Inside a robot's elbow joint there is a ring-shaped gap in which we want the hard stop. Datum: the joint axis and the outer face of the reducer's flange.

The flange is held by M6 screws on a 120 mm circle, every 30 degrees; longer ones are allowed. The gap runs from 53 to 68 mm radius and is 23 mm high. A lug on the moving arm, from 54.5 to 65.5 mm radius and 37 degrees wide, sweeps round it 7.5 mm above the flange. The joint must turn 251 degrees between contacts.

The lug lands on polyurethane buffers, 10 mm across and 8 high, with M4 studs 6 mm long. At full motor torque, 610 N m, it pushes with 10.2 kN at 60 mm radius. A crash at full speed is estimated at 37 kN; after that the part may be scrapped, but it must have held. The gap is closed. One per robot, 300 robots a year.

The lug takes 37 degrees and the travel 251, which leaves 72 for the stop. The buffers' free faces therefore lie 36 degrees either side of the middle. I mill the segment from tempered 42CrMo4, 13 mm wide and 21 high, which leaves 2 mm under the arm.

Two case screws pass through the body, their heads sunk in 10.5 mm counterbores. In a crash, 37 kN on two M6 cores of 17.9 mm² each would mean 1030 MPa in shear, too much even for grade 12.9. So a thin tail runs on at each end under the next case screw. Four cores bring it down to 520 MPa.

The lug must pass over these tails. They are 3 mm thick and take button heads 3.3 mm high, 6.3 in all, which clears the lug by 1.2 mm. Ordinary cap heads would reach 9 mm and be struck.

Each buffer sits on a flat face square to the lug's path, 16 mm above the flange.

The part in CadQuery (millimetres):

```python
"""J3 stop segment. z = 0 is the flange's seat on the housing, so the flange's outer face, the brief's datum, lies at z = 16; x runs through the middle of the stop."""

import math
import cadquery as cq

CLEAR = {3: 3.4, 4: 4.5, 5: 5.5, 6: 6.6, 8: 9, 10: 11, 12: 13.5, 16: 18, 25: 25.5, 32: 32.5}


def ring_of(diameter, count, start=0):
    return [(diameter / 2 * math.cos(a), diameter / 2 * math.sin(a)) for a in (math.radians(start + 360 * k / count) for k in range(count))]


buffer_d, buffer_height, stud, stud_l = 10, 8, 4, 6


def stop_seat(z, turn, way, radius):
    """The seat of the buffer that a lug, turning that way, meets at that angle from the plane's x; the seat's x points away from the joint."""
    a = math.radians(turn)
    x_dir = cq.Vector(math.cos(a), math.sin(a), 0)
    y_dir = cq.Vector(-math.sin(a), math.cos(a), 0)
    origin = x_dir * radius + y_dir * (way * buffer_height) + cq.Vector(0, 0, z)
    return cq.Plane(origin=origin, xDir=x_dir, normal=y_dir * -way)


flange_t, circle, screw = 16, 120, 6
CASE_SCREWS = 12
width, height, grip, tail, spot, screws, reach = 13, 21, 10, 3, 10.5, 2, 36
TAIL_END = 8  # degrees from a tail's screw to its end


def sector(z, inner, outer, half, setback=0):
    """The part of a ring between two radii that lies within so many degrees of +x, its ends set back parallel to themselves."""

    def rim(r):
        end = math.radians(half) - math.asin(setback / r)
        return [(r * math.cos(a), r * math.sin(a)) for a in (-end, 0, end)]

    a, b = rim(outer), rim(inner)[::-1]
    return (
        cq.Workplane("XY", origin=(0, 0, z))
        .moveTo(*a[0])
        .threePointArc(a[1], a[2])
        .lineTo(*b[0])
        .threePointArc(b[1], b[2])
        .close()
    )


inner, outer = (circle - width) / 2, (circle + width) / 2
tail_turn = 180 * (1 + screws) / CASE_SCREWS
tail_top = flange_t + tail
stop_top = flange_t + height

segment_screws = ring_of(circle, CASE_SCREWS, 180 * (1 - screws) / CASE_SCREWS)[:screws]
tail_screws = [p for way in (-1, 1) for p in ring_of(circle, 1, way * tail_turn)]

sole = sector(flange_t, inner, outer, tail_turn + TAIL_END).extrude(tail)
block = sector(tail_top, inner, outer, reach, buffer_height).extrude(height - tail)

part = (
    sole.union(block)
    .copyWorkplane(cq.Workplane("XY", origin=(0, 0, tail_top)))
    .pushPoints(tail_screws)
    .hole(CLEAR[screw])
    .copyWorkplane(cq.Workplane("XY", origin=(0, 0, stop_top)))
    .pushPoints(segment_screws)
    .cboreHole(CLEAR[screw], spot, height - grip)
)

for way in (-1, 1):
    seat = stop_seat(stop_top - buffer_d / 2, -way * reach, way, circle / 2)
    part = part.cut(cq.Workplane(seat).circle(stud / 2).extrude(-(stud_l + 2)))

result = part
```
